When a delivery robot backs up, two laser sensors watch for stairs behind its rear castors. One part holds both. Origin: on the ground under the robot's middle; x forward, y left, z up, in mm.

- Lenses at (-203, ±54, 34), looking back, 25° outward and 18° down.
- Each sensor is 20 deep, 12 thick and 34 high. Two M3 screws pass through its thickness in 3.4 holes, 7 behind the lens and 14 and 24 above it, measured square to the sensor.
- The sensors hang through windows in a chassis plate whose top is at z 40. The plate has M4 threads at (-206, ±24).
- The castors sweep circles of 60 radius about (-165, ±124). Another plate lies at z 103.
- The sensors weigh 9 g each. Their aim must survive vibration and cleaning.
- Make 3,000 a year.

Aim matters more than strength here. From 34 mm up, a beam dipping 18° meets the floor 34 / tan 18° = 105 mm away, and one degree of error moves that point by about 6 mm. So one piece carries both sensors, and its ears and holes set their angles. The dip still has some play: an M3 screw has 0.4 mm in the sensor's 3.4 mm hole, and over the 10 mm between the two screws that is up to 2.3° either way, or about 15 mm on the floor. So a setting block must hold each sensor at 18° to the base while its screws are tightened.

I laser cut it from 3 mm mild steel, bend two ears up, and zinc plate it. At 3 mm, the ears can be tapped M3 directly for the sensors' screws. The lower hole's edge is only 2 mm from the bend, which would pull a laser-cut hole out of shape, so these four holes must be drilled and tapped after bending, before the zinc.

The ears stand along the sensors' inner flanks, so the whole bracket lies between the castors' sweeps. Each ear is turned 25° from the robot's length, which sets the heading. The line through its two screw holes leans 18°, which sets the dip but for that play. An ear is 20 mm wide and ends 25 mm above the plate, about 6 mm past its upper hole. The base between the ears is a plain four-sided plate with two 4.5 mm holes.

CAD program (build123d, mm):

```python
"""Drop bracket. Holds both rear drop sensors in their windows, between the castors' sweeps.
It is drawn with z = 0 on the chassis plate's top, 40 above the ground; x and y are the robot's."""

from build123d import *

BOTTOM_T = 10
STEEL_T = 3
BOTTOM_Z = 30
BOTTOM_TOP = BOTTOM_Z + BOTTOM_T
BEND_R = {2: 2, 3: 3, 4: 5}  # inner bend radius by thickness
Y = Vector(0, 1, 0)
SIDES = (1, -1)
CLEAR = {3: 3.4, 4: 4.5, 5: 5.5, 6: 6.6}  # clearance holes


def facing(at, normal, x_dir=None):
    """A place whose z axis is normal."""
    return Plane(origin=at, x_dir=x_dir, z_dir=normal).location


def spots(places):
    return [(place.position.X, place.position.Y) for place in places]


def level(points, z, way=1):
    """Places at height z that face up, or down."""
    return [Pos(x, y, z) * Rot(90 - 90 * way, 0, 0) for x, y in points]


def pair(x, y):
    return [(x, y), (x, -y)]


def on(hosts, places):
    return [host * place for host in hosts for place in places]


def behind(screws, grip):
    """The places where these screws come out of the thickness that they grip."""
    return on(screws, level([(0, 0)], -grip, -1))


DROP_BODY = (20, 12, 34)
DROP_HOLES = [(-7, 14), (-7, 24)]
DROP_AIMS = [(196, 46, 247, 9, 16),  # x, y, z, heading, dip: the front pair, which this bracket does not hold, to the floor 900 ahead of the castors and 60 outside them
             (-203, 54, 34, 155, 18)]  # under the bumper, to the floor 110 behind the castors, for backing at 0.3 m/s
DROP_EAR = (20, 25)
DROP_BRACKET_SCREWS = pair(-206, 24)
DROP_LINES = [Pos(x, side * y) * Rot(0, 0, side * heading) for x, y, _, heading, _ in DROP_AIMS for side in SIDES]
DROP_SENSORS = [Pos(x, side * y, z) * Rot(0, 0, side * heading) * Rot(0, dip, 0) for x, y, z, heading, dip in DROP_AIMS for side in SIDES]
DROP_OUT = (1, -1, -1, 1)  # the flank of each that faces away from the robot's middle
DROP_FLANKS = [line * Pos(x, -out * DROP_BODY[1] / 2) * Rot(0, 0, 90 * out) for line, out, x in zip(DROP_LINES, DROP_OUT, (-7, -7, -2, -2))]
DROP_SCREWS = [sensor * facing((x, out * DROP_BODY[1] / 2, z), out * Y) for sensor, out in zip(DROP_SENSORS, DROP_OUT) for x, z in DROP_HOLES]


def fold(width, t, length, angle=90, r=None):
    """A bend that starts along +x at the origin and turns up, and length of flat after it."""
    r = r or BEND_R[t]
    with BuildPart() as bent:
        with BuildSketch(Plane.YZ):
            Rectangle(width, t, align=(Align.CENTER, Align.MIN))
        revolve(axis=Axis((0, 0, r + t), (0, -1, 0)), revolution_arc=angle)
        with Locations(Pos(0, 0, r + t) * Rot(0, -angle, 0) * Pos(0, 0, -r - t)):
            Box(length, width, t, align=(Align.MIN, Align.CENTER, Align.MIN))
    return bent.part


def bore(places, d, depth=12):
    """Holes through the sheet in hand, along the z axis of each place."""
    with Locations(*places):
        Cylinder(d / 2, depth, mode=Mode.SUBTRACT)


setback, (width, height) = BEND_R[STEEL_T] + STEEL_T, DROP_EAR
roots = on(DROP_FLANKS[2:], [Pos(-setback, 0)])
with BuildPart() as bracket:
    with BuildSketch():
        Polygon(*spots(on(roots, level(pair(0, -width / 2), 0))), align=None)
    extrude(amount=STEEL_T)
    add([root * fold(width, STEEL_T, height - setback) for root in roots])
    bore(on([Pos(0, 0, -BOTTOM_TOP)], behind(DROP_SCREWS[4:], DROP_BODY[1])), 3)
    bore(level(DROP_BRACKET_SCREWS, 0), CLEAR[4])

result = bracket.part
```
